A flight camera sits between two upright plates and needs a soft mount on its right side, as seen from the front; 400 a year.

Take the camera's pivot as datum, y aft and z up. The camera's flat side is 3 mm from the plate's inner face, and the plate is 2 mm thick. The plate has an opening with corners at (-7.8, 4.7), (8, 4.7), (3.8, -4.7) and (-12, -4.7), rounded to 1.2 mm. An M2 screw with a 3.8 mm head goes through on the pivot axis into the camera.

The owner sets the tilt by hand, and friction under the screw keeps it. The mount should damp vibration and stay in the plate while the camera is out. It is put in from the inside. Nothing may stand proud of the plate's outer face except the screw.

Damping and a push fit both call for a rubbery material, so this is moulded TPU. It has two steps. A 3 mm pad fills the space between camera and plate and is 1 mm larger than the opening all round, so it cannot be pulled through. A 2 mm plug fills the opening and ends flush with the outer face.

The plug is 0.2 mm oversize all round, and that squeeze holds it when the camera is out. A 0.4 mm chamfer starts it into the plate. Once fitted, the camera holds the pad against the plate. The opening's slanted shape also stops the mount from turning while the tilt is set.

A 4 mm counterbore, 2 mm deep, sinks the screw head to the level of the pad. The head then squeezes 3 mm of TPU against the camera, which gives the tilt its friction. The camera-side edge has a 0.8 mm bevel, and there is a shallow dimple beside the screw.

CAD program (build123d, mm):

```python
"""Camera mount right. Stands on the face that meets the camera, about the camera's pivot: x runs aft, y up and z outward to the plate; its plug is squeezed into the plate's window."""

from build123d import *

M2_HOLE = 2.2
CORNER = 1.2  # smallest inside radius of a routed outline
LEAD_IN = 0.4
SQUEEZE = 0.2  # the plug is this much larger than the plate's window all round
CHEEK_T = 2
CAMERA_W = 20  # micro FPV camera
CAGE_X = 13
MOUNT_Y, MOUNT_H = -2, 9.4  # middle and height of the mount's window, about the camera's pivot
MOUNT_WINDOW = [(MOUNT_Y + side * y, side * z, CORNER) for side in (1, -1) for y, z in ((10, MOUNT_H / 2), (-5.8, MOUNT_H / 2))]
MOUNT_PAD_T = CAGE_X - CAMERA_W / 2  # the camera holds each pad against its plate
MOUNT_RIM, MOUNT_BEVEL, MOUNT_COUNTERBORE = 1, 0.8, 4
DIMPLE_Y, DIMPLE_D, DIMPLE_DEPTH = -5.5, 3, 0.6


def outline(corners):
    """A sketch through corners (x, y) or (x, y, radius)."""
    points = [c[:2] for c in corners]
    turn = sum(a[0] * b[1] - a[1] * b[0] for a, b in zip(points, points[1:] + points[:1]))
    with BuildSketch(mode=Mode.PRIVATE) as shape:
        Polygon(*(points if turn > 0 else points[::-1]), align=None)
        for x, y, radius in (c for c in corners if len(c) == 3):
            fillet(shape.vertices().sort_by_distance((x, y, 0))[0], radius)
    return shape.sketch


with BuildPart() as mount:
    with BuildSketch():
        add(outline(MOUNT_WINDOW))
        offset(amount=MOUNT_RIM)
    extrude(amount=MOUNT_PAD_T)
    chamfer(mount.edges().group_by(Axis.Z)[0], MOUNT_BEVEL)
    with BuildSketch(Plane.XY.offset(MOUNT_PAD_T)):
        add(outline(MOUNT_WINDOW))
        offset(amount=SQUEEZE)
    extrude(amount=CHEEK_T)
    chamfer(mount.edges().group_by(Axis.Z)[-1], LEAD_IN)
    with Locations((0, 0, MOUNT_PAD_T + CHEEK_T)):
        CounterBoreHole(M2_HOLE / 2, MOUNT_COUNTERBORE / 2, CHEEK_T)
        with Locations((DIMPLE_Y, 0)):
            Hole(DIMPLE_D / 2, DIMPLE_DEPTH)

result = mount.part
```
